Everything in this toy robot's torso hangs on one part. Origin on the neck axis at the torso's underside; x left, y back, z up; mm.

- Neck servo, seated at z 26: 1.6 mm screws at x ±8, y 7 and −25. Its underside bulges to z 22 within |x| 9.2 from y −7.6 to −22.7, and within |x| 5.7 from there to −26.7, with a 4.2 mm post on the axis.
- Shoulder carriers, seated at z 26: screws at (30.2, −10.8), (21.2, −1.8), (−21.2, −10.8), (−30.2, −1.8).
- Hip structure, faces at y −16.8 and 15.2: screws at x ±17.5, z 18.5.
- Board supports on y −18: x ±24, z 10.5 and 19.5.
- Side shells at x ±38.5: y −6 and 8, z 17.
- Back shell at y 16.4: x ±31, z 10.
- Chest ties, ending at y 15.2: x ±30.3, z 19.

All but the first take M2; board supports, side shells and back shell need their thread in this part. A fall brings 125 N fore and aft at the hips, whose axes lie at z −54; each shoulder gives 1.3 N m. 30,000 a year.

The neighbours lie on one level plane and four upright ones, so a flat deck with flanges folded down on all sides meets every one of them. It is stamped in one piece from 1.21 mm 5052-H32 aluminium, and the flanges stiffen the deck against the shoulders' torque.

The neck servo bulges through the deck, so the middle is open, with 0.2 mm beside the bulge. Two prongs run forward to y −27 and hook under the servo's front screws.

At the front, two tabs carry both the hip screws and the board supports, which leaves the middle free. The rear flange is 11.5 mm deep in the middle and 19.7 at its ends, where the back's screws sit lower. The hips' 125 N spread over four screws, 31 N each along the screw, but they act 72.5 mm below them. With 32 mm between the hip structure's faces, that adds 125 × 72.5 / 32 / 2 = 142 N of shear on each screw. A steel M2 screw shears at about 500 N, and its hole is pressed with 142 / (2 × 1.21) = 59 MPa, where the sheet yields at 160.

Where a screw needs a thread in the sheet, a collar is drawn 0.9 mm high. That makes 2.1 mm of thread, about five turns of M2.

The part in build123d (millimetres):

```python
"""Torso frame. Origin on the neck axis at the deck's top, which is the brief's z 26; x is the robot's right, y its back, z down."""

import math
from collections import namedtuple
from build123d import *

WALL = 1.5  # of the shells
NOSE, TAIL, SERVO_HALF, SERVO_R = 9, 27, 10, 2
COVER_FACE = -10.8
TOP_FACE = 12.2
CASE_MID = (COVER_FACE + TOP_FACE) / 2
RIM = 0.85
SCREW_IN = 2
NOSE_SCREW, TAIL_SCREW, SCREW_Y = SCREW_IN - NOSE, TAIL - SCREW_IN, SERVO_HALF - SCREW_IN
CORNERS = [(x, s * SCREW_Y) for x in (NOSE_SCREW, TAIL_SCREW) for s in (1, -1)]
CASE_HOLE = 1.7
PATTERN = 4.5
YOKE_SCREWS = [(PATTERN, PATTERN), (-PATTERN, -PATTERN)]  # of a shoulder carrier, from its middle: to the left, forward
M2 = 2
CLEAR = 2.3
SHEET = BEND_R = 1.21
SETBACK = SHEET + BEND_R
COLLAR = 0.9  # drawn round each tapped hole
CROSS_RISE = 13
SHOULDER = Vector(67, 2.7, 295)
CROSS_X = (TAIL - NOSE) / 2
PITCH_SERVO_X = 25
TORSO_Z = 256
TORSO_HALF = 40
ARM_Z = SHOULDER.Z - TORSO_Z
SIDE_SCREWS = [(-6, 17), (8, 17)]
DECK_Z = ARM_Z - CROSS_RISE  # the frame's top
FRAME_FRONT = -18
FRAME_REAR = 16.4
FRAME_HALF = TORSO_HALF - WALL
LEG_SCREW = (17.5, 18.5)
CHEST_SCREW = (30.3, 19)
BACK_SCREW = (31, 10)
STANDOFF_X = 24
STANDOFF_Z = (19.5, 10.5)


def point(a, b, level, axis):
    return Vector(*{"z": (a, b, level), "x": (level, a, b), "y": (a, level, b)}[axis])


def box(a0, a1, b0, b1, r=0):
    return [(a0, b0, r), (a1, b0, r), (a1, b1, r), (a0, b1, r)]


def both(half):
    """The corners of an outline that is symmetric in its first coordinate."""
    return [*half, *((-a, *rest) for a, *rest in reversed(half))]


def bends_of(corners):
    """For each corner: its place, its radius, the ways in and out, and the angle that the outline turns by."""
    spots = [Vector(*c[:2]) for c in corners]
    for k, (spot, corner) in enumerate(zip(spots, corners)):
        into, out = (spot - spots[k - 1]).normalized(), (spots[(k + 1) % len(spots)] - spot).normalized()
        yield spot, corner[2] if len(corner) > 2 else 0, into, out, math.atan2(into.cross(out).Z, into.dot(out))


def outline(corners, level=0, axis="z"):
    """A sketch through corners (a, b, radius), square to an axis."""
    arcs = []
    for spot, r, into, out, turn in bends_of(corners):
        run, sag = r * math.tan(abs(turn) / 2), r / math.cos(turn / 2) - r
        spots = [spot - into * run, spot + (out - into).normalized() * sag, spot + out * run] if r else [spot]
        arcs.append([point(p.X, p.Y, level, axis) for p in spots])
    edges = []
    for arc, following in zip(arcs, arcs[1:] + arcs[:1]):
        if len(arc) == 3:
            edges.append(Edge.make_three_point_arc(*arc))
        if (following[0] - arc[-1]).length > 1e-6:
            edges.append(Edge.make_line(arc[-1], following[0]))
    return Face(Wire(edges))


CUT = Mode.SUBTRACT
Panel = namedtuple("Panel", "corners holes taps windows flanges", defaults=((), (), (), ()))
Flange = namedtuple("Flange", "way at span panel angle", defaults=(90,))


def setback(angle):
    return SETBACK * math.tan(math.radians(angle) / 2)


def panels(panel, plane=Plane.XY):
    """Each panel of a sheet piece, with the plane of its outer face."""
    yield panel, plane
    for flange in panel.flanges:
        yield from panels(flange.panel, Plane(plane.location * Rot(0, 0, flange.way - 90) * Pos(0, flange.at, 0) * Rot(flange.angle, 0, 0)))


EAR = 2 * SCREW_IN
CARRIER_Y = SHOULDER.Y - CROSS_X  # middle of the shoulder servos' brackets
CARRIER_SCREWS = [(s * (PITCH_SERVO_X + CASE_MID) + x, CARRIER_Y - y) for s in (1, -1) for x, y in YOKE_SCREWS]


def torso_frame():  # a deck for three servos, flanged downward on four sides
    front, rear, side = FRAME_FRONT + SETBACK, FRAME_REAR - SETBACK, FRAME_HALF - SETBACK
    gap, prong, notch = SERVO_HALF - RIM + 0.2, 13.6, 14.9
    drop = lambda spots: [(x, DECK_Z - z) for x, z in spots]
    (leg, chest, back), standoffs, reach, end = drop([LEG_SCREW, CHEST_SCREW, BACK_SCREW]), drop((STANDOFF_X, z) for z in STANDOFF_Z), STANDOFF_X + 3.6, side - 1.4
    wall = lambda x0, x1, deep, **holes: Panel([(x0, SETBACK), (x1, SETBACK), (x1, deep, 2), (x0, deep, 2)], **holes)
    tabs = [Flange(270, -FRAME_FRONT, sorted((s * notch, s * reach)), wall(s * notch, s * reach, standoffs[1][1] + 3.6, holes=[(s * leg[0], leg[1], CLEAR)], taps=[(s * x, y) for x, y in standoffs])) for s in (1, -1)]
    sides = [Flange(90 - 90 * s, FRAME_HALF, sorted((-s * (front + 2), -s * (rear - 2))), wall(*sorted((-s * (front + 2), -s * (rear - 2))), 13, taps=[(-s * y, z) for y, z in drop(SIDE_SCREWS)])) for s in (1, -1)]
    skirt = both([(end, SETBACK), (end, back[1] + 3.7, 2), (back[0] - 5, back[1] + 3.7, 2), (back[0] - 5, leg[1] + 4, 2)])
    tail = Flange(90, FRAME_REAR, (-end, end), Panel(skirt, [(s * x, y, CLEAR) for s in (1, -1) for x, y in (leg, chest)], [(s * back[0], back[1]) for s in (1, -1)]))
    holes = [*((-x, y, CLEAR) for x, y in CARRIER_SCREWS), *((y, -x, CASE_HOLE) for x, y in CORNERS)]
    fork = [(5.2, NOSE + 0.5, 1), (5.2, 3.5, 1), (gap, 3.5, 1.5), (gap, EAR - TAIL, 0.6), (SERVO_HALF - EAR, EAR - TAIL, SERVO_R), (SERVO_HALF - EAR, -TAIL - 0.2, SERVO_R),
            (prong, -TAIL - 0.2, 3), (prong, front)]  # under the neck servo's corners
    return Panel(both([*fork, (side, front), (side, rear)]), holes, flanges=[*sides, tail, *tabs])


base = torso_frame()

with BuildPart() as piece:
    for panel, plane in panels(base):
        with BuildSketch(plane):
            add(outline(panel.corners))
            for window in panel.windows:
                add(outline(window), mode=CUT)
            for x, y, d in [*panel.holes, *((x, y, M2) for x, y in panel.taps)]:
                with Locations((x, y)):
                    Circle(d / 2, mode=CUT)
        extrude(amount=SHEET)
        if panel.taps:
            with BuildSketch(plane.offset(SHEET)):
                with Locations(*panel.taps):
                    Circle((M2 + SHEET) / 2)
                    Circle(M2 / 2, mode=CUT)
            extrude(amount=COLLAR)
        for flange in panel.flanges:
            edge = plane.location * Rot(0, 0, flange.way - 90) * Pos(0, flange.at - setback(flange.angle), 0)
            revolve(edge * outline(box(*flange.span, 0, SHEET), 0, "y"), Axis((0, 0, SETBACK), (1, 0, 0)).located(edge), flange.angle)

result = piece.part
```
